- Carries the hinge of a wheel's swing arm under a robot's steel chassis plate. One on the left, one on the right.
- Datum: pivot axis, at the middle of the arm. The plate's underside is 50.47 mm above it.
- Arm: 34 mm wide, with a 1 mm bush flange on each side. It turns on a 12 × 50 shoulder screw with an M10 thread, entered from the robot's outside.
- Plate, 9.53 mm thick: an 8 mm reamed hole 11 mm inboard, an 8.04 mm wide slot 11 mm outboard, and 6.6 mm holes 25 mm to each side.
- Load at the pivot: 300 N downward with the whole robot on one wheel, and 180 N fore or aft at peak drive torque.
- Room: another plate 14 mm below the axis. A castor sweeps a 61 mm radius about a point 82 mm inboard and 52 mm ahead.
- Indoors; 240 a year.

Wheel alignment hangs on this piece, so it is milled from solid 6061 and its pivot bore is reamed. The gap is 36.2 mm: arm, two flanges and 0.2 mm of play.

The screw's shoulder passes the 13.8 mm outer cheek and seats on the inner one, which is 16 mm thick and takes the M10 thread. Tightening the screw therefore can't pinch the arm. Even if the outer cheek took the whole 350 N, its 12 × 13.8 mm bore would see 2.1 MPa.

Two 8 mm dowels place the fork. The inner one sits in the plate's round hole; the outer one only stops rotation in the slot, so their pitch needs no tight tolerance. M6 threads stand over the cheeks.

The fork is 24 mm deep and ends 12 mm below the axis, which clears the castor and leaves 2 mm over the lower plate. It is symmetrical front to back, so one piece serves both sides.

The model, in FreeCAD:

```python
"""Pivot fork. Hangs under the frame; the pivot screw's shoulder lies in the outer cheek and seats on the inner one."""

import math

import FreeCAD as App
import Part
from FreeCAD import Vector

HEAVY = 9.53
CORE = {2: 1.6, 3: 2.5, 4: 3.3, 5: 4.2, 6: 5, 8: 6.8, 10: 8.5, 12: 11}  # tapping drills; M12 is fine
LEAD_IN = 0.5  # chamfer of the pivot bore
FLOOR_Z = 30
FLOOR_TOP = FLOOR_Z + HEAVY
FRAME_Z = 104
TAP_DEEP, DRILL_DEEP, TAP_RUN_OUT = 17, 22, 3  # default depths of a blind thread and its drill; how much deeper the fork's threads are drilled
ARM_W = 34
ARM_R = 11
ARM_PLAY = 0.2
ARM_CORNER = 5
CAP_TAP = 14
PIVOT_SCREW = (12, 50, 10)
FORK_W, FORK_CHEEK, FORK_GAP_UP, FORK_SCREWS, FORK_DOWELS, FORK_DOWEL = 24, 16, 30, 50, 22, (8, 20)
STOP_RING_T = 3
BUSH_T = 1  # flange thickness
PIVOT_Z = FLOOR_TOP + STOP_RING_T + ARM_R  # at full droop the arm lies flat on a rubber ring on the lower plate
FORK_GAP, FORK_H = ARM_W + 2 * BUSH_T + ARM_PLAY, FRAME_Z - PIVOT_Z
FORK_IN, FORK_OUT = -FORK_GAP / 2 - FORK_CHEEK, PIVOT_SCREW[1] - FORK_GAP / 2


def drilled(d, depth):
    """A blind hole from z = 0 downward, with the drill's point."""
    point = d / 2 / math.tan(math.radians(59))
    hole = Part.makeCylinder(d / 2, depth, Vector(0, 0, -depth))
    return hole.fuse(Part.makeCone(0, d / 2, point, Vector(0, 0, -depth - point)))


def tapped(thread, deep=TAP_DEEP, drill_deep=DRILL_DEEP):
    """A blind thread from z = 0 downward."""
    hole = Part.makeCylinder(thread / 2, deep, Vector(0, 0, -deep))
    return hole.fuse(drilled(CORE[thread], drill_deep))


def fork_outline():
    low, gap, c = -FORK_W / 2, FORK_GAP / 2, 2 * LEAD_IN
    points = [
        (FORK_IN, FORK_H),
        (FORK_IN, low + c),
        (FORK_IN + c, low),
        (-gap - c, low),
        (-gap, low + c),
        (-gap, FORK_GAP_UP),
        (gap, FORK_GAP_UP),
        (gap, low + c),
        (gap + c, low),
        (FORK_OUT - c, low),
        (FORK_OUT, low + c),
        (FORK_OUT, FORK_H),
        (FORK_IN, FORK_H),
    ]
    return Part.Face(Part.makePolygon([Vector(x, -FORK_W / 2, z) for x, z in points]))


fork = fork_outline().extrude(Vector(0, FORK_W, 0))
gap_corners = [
    e
    for e in fork.Edges
    if abs(abs(e.CenterOfMass.x) - FORK_GAP / 2) < 1e-4
    and abs(e.CenterOfMass.y) < 1e-4
    and abs(e.CenterOfMass.z - FORK_GAP_UP) < 1e-4
]
fork = fork.makeFillet(ARM_CORNER, gap_corners)

along_x = Vector(1, 0, 0)
fork = fork.cut(Part.makeCylinder(PIVOT_SCREW[2] / 2, -FORK_IN, Vector(FORK_IN, 0, 0), along_x))
shoulder_r = PIVOT_SCREW[0] / 2
fork = fork.cut(Part.makeCylinder(shoulder_r, FORK_OUT, Vector(0, 0, 0), along_x))  # H7
fork = fork.cut(Part.makeCone(shoulder_r, shoulder_r + LEAD_IN, LEAD_IN, Vector(FORK_OUT - LEAD_IN, 0, 0), along_x))

for side in (-1, 1):
    fork = fork.cut(tapped(6, CAP_TAP, CAP_TAP + TAP_RUN_OUT).translated(Vector(side * FORK_SCREWS / 2, 0, FORK_H)))
    fork = fork.cut(drilled(FORK_DOWEL[0], CAP_TAP).translated(Vector(side * FORK_DOWELS / 2, 0, FORK_H)))

result = fork.removeSplitter()
Part.show(result)
```
